Design the shaft of a 400 W servo motor that runs at up to 6,000 rpm. Depths run rearward from the mounting face.

- Output: 14 h6, tip at −30 mm; key 5 × 5 × 14; M5 thread, 8 mm deep
- Front bearing: bore 15 mm, from −0.8 to 10.2 mm, fitted from the tip
- Laminated core: bore 16 mm, from 13.9 to 48.9 mm, with a 1 mm ring of the same bore at each end. All are fitted from the rear and must not slip.
- Rear bearing: bore 12 mm, from 57.6 to 65.6 mm
- Encoder hub: bore 8 mm, 4.6 mm deep, starting at 65.6 mm. One M3 screw must clamp it on the rear bearing's inner ring. A 1 mm pin, 2.9 mm off the axis, sets its angle.
- Loads: 245 N radial at −25 mm, 74 N thrust, 4.46 N m peak; bearing centres at 4.7 and 61.6 mm
- Output run-out within 0.02 mm
- 100,000 a year

The bores fix most diameters, so the work lies in the shoulders. C45 is turned from bar, then ground between its two centre holes, so that both journals and the output end share one axis. The mouths of both holes are 60° cones, to match the grinding centres: 6.5 mm wide and 1.3 mm deep at the M5 thread, 3.6 mm wide and 0.5 mm deep at the M3. In a 90° chamfer, a 60° centre would bear only on the edge where the thread starts.

The highest bending is at the front bearing: 245 × 0.0297 = 7.3 N m over 331 mm³ gives 22 MPa. C45 needs no hardening for that.

- A 19 mm collar, 2.7 mm long, stops the front bearing on one side and the core's first ring on the other.
- The core's seat is 16.06 mm and knurled, for a press fit. Behind it the shaft drops to 15.6 mm, so the core slides on freely until it reaches the seat.
- Both journals are 0.005 mm over size, with undercuts where the wheel runs out.
- The rear journal ends 0.3 mm inside the bearing, and the stub 0.4 mm short of the hub's floor. The M3 screw therefore clamps the inner ring, not the shaft.
- The keyway is open at the tip.

The part in FreeCAD (millimetres):

```python
"""Shaft."""

import math
import FreeCAD as App
import Part
from FreeCAD import Vector

LEAD_IN = 0.3
PITCH = {2: 0.4, 3: 0.5, 5: 0.8}
PILOT_H = 3
LIP_T = 1
FRONT_BEARING, REAR_BEARING = (15, 35, 11, 21.4), (12, 28, 8, 17.1)  # 6202 and 6001
WAVE_FITTED = 1.2
FRONT_BEARING_AT = -PILOT_H + LIP_T + WAVE_FITTED
REAR_BEARING_AT = 57.6
SHEET, SHEETS = 0.35, 100
STACK = round(SHEET * SHEETS, 2)
CORE_AT = 13.9
SHAFT_D, SHAFT_OUT, TIP_CHAMFER = 14, 30, 0.4
KEY_W = 5
KEY_DEEP = 3
KEY_LEN = 17
END_THREAD, END_TAP, END_DRILL, END_SINK = 5, 8, 11, 6.5
COLLAR_D, SEAT_D, SEAT_TIGHT, NECK_D, STUB_D, STUB_PLAY = 19, 16, 0.06, 15.6, 8, 0.01
JOURNAL_TIGHT = 0.005  # the middle of k5
UNDERCUT_W, UNDERCUT_DEEP = 1.3, 0.2  # run-out for the grinding wheel
SHAFT_END_AT, HUB_TAP, HUB_DRILL, HUB_SINK = 69.8, 7, 8.5, 3.6
DRIVE_R = 2.9
DRIVE_HOLE = 1.05
DRIVE_DEEP = 2.4
BALANCE_T = 1
HUB_AT = REAR_BEARING_AT + REAR_BEARING[2]


def lean(height, angle):
    """How far a wall leans over that height."""
    return height * math.tan(math.radians(angle))


def half_section(*points):
    """Half of a round piece, from corners (radius, z)."""
    corners = [Vector(r, 0, z) for r, z in points]
    return Part.Face(Part.makePolygon(corners + corners[:1]))


def tapped_hole(thread, tapped, sink, deep):
    """A blind tapped hole from z = 0 downward, with the drill's point and a 60 degree mouth for the grinding centre."""
    core = (thread - PITCH[thread]) / 2
    mouth = sink / 2
    section = half_section((0, 1), (mouth + lean(1, 30), 1), (thread / 2, lean(thread / 2 - mouth, 60)), (thread / 2, -tapped),
                           (core, -tapped), (core, -deep), (0, -deep - lean(core, 31)))
    return section.revolve(Vector(0, 0, 0), Vector(0, 0, 1), 360)


def shaft_steps():
    """Each step of the shaft from the tip: diameter, where it starts, where it ends."""
    journal, collar, seat = FRONT_BEARING_AT - (FRONT_BEARING[0] - SHAFT_D) / 2, FRONT_BEARING_AT + FRONT_BEARING[2], CORE_AT - BALANCE_T
    neck, stub = CORE_AT + STACK + BALANCE_T + 0.5, HUB_AT - LEAD_IN
    ends = [-SHAFT_OUT, journal, collar, seat, neck, REAR_BEARING_AT, stub, SHAFT_END_AT]
    sizes = [SHAFT_D, FRONT_BEARING[0] + JOURNAL_TIGHT, COLLAR_D, SEAT_D + SEAT_TIGHT, NECK_D, REAR_BEARING[0] + JOURNAL_TIGHT, STUB_D - STUB_PLAY]
    return dict(zip(("end", "front journal", "collar", "seat", "neck", "rear journal", "stub"), zip(sizes, ends, ends[1:])))


(end, tip, _), (front, start, _), (collar, behind, _), (seat, core, _), (neck, past, _), (rear, shoulder, _), (stub, step, last) = [(d / 2, a, b) for d, a, b in shaft_steps().values()]
shaft = half_section(
    (0, tip), (end - TIP_CHAMFER, tip), (end, tip + TIP_CHAMFER), (end, start), (front, FRONT_BEARING_AT),
    (front, behind - UNDERCUT_W), (front - UNDERCUT_DEEP, behind - UNDERCUT_W), (front - UNDERCUT_DEEP, behind),
    (collar, behind), (collar, core), (seat, core), (seat, past - LEAD_IN), (neck, past + LEAD_IN), (neck, shoulder),
    (rear - UNDERCUT_DEEP, shoulder), (rear - UNDERCUT_DEEP, shoulder + UNDERCUT_W), (rear, shoulder + UNDERCUT_W),
    (rear, step - LEAD_IN), (rear - LEAD_IN, step), (stub, step),
    (stub, last - LEAD_IN), (stub - LEAD_IN, last), (0, last),
).revolve(Vector(0, 0, 0), Vector(0, 0, 1), 360)

# keyway, open at the tip and round at its inner end
half, above, key_end = KEY_W / 2, SHAFT_D / 2 + 1, -SHAFT_OUT + KEY_LEN
sides = Part.makePolygon([Vector(-half, above, key_end), Vector(-half, above, tip - 1), Vector(half, above, tip - 1), Vector(half, above, key_end)])
round_end = Part.Arc(Vector(half, above, key_end), Vector(0, above, key_end + half), Vector(-half, above, key_end)).toShape()
keyway = Part.Face(Part.Wire(sides.Edges + [round_end])).extrude(Vector(0, -KEY_DEEP - 1, 0))
shaft = shaft.cut(keyway)

end_hole = tapped_hole(END_THREAD, END_TAP, END_SINK, END_DRILL)
end_hole.Placement = App.Placement(Vector(0, 0, -SHAFT_OUT), App.Rotation(Vector(1, 0, 0), 180))
shaft = shaft.cut(end_hole)

hub_hole = tapped_hole(3, HUB_TAP, HUB_SINK, HUB_DRILL)
shaft = shaft.cut(hub_hole.translated(Vector(0, 0, SHAFT_END_AT)))
shaft = shaft.cut(Part.makeCylinder(DRIVE_HOLE / 2, DRIVE_DEEP + 1, Vector(0, DRIVE_R, SHAFT_END_AT - DRIVE_DEEP)))

result = shaft
Part.show(result)
```
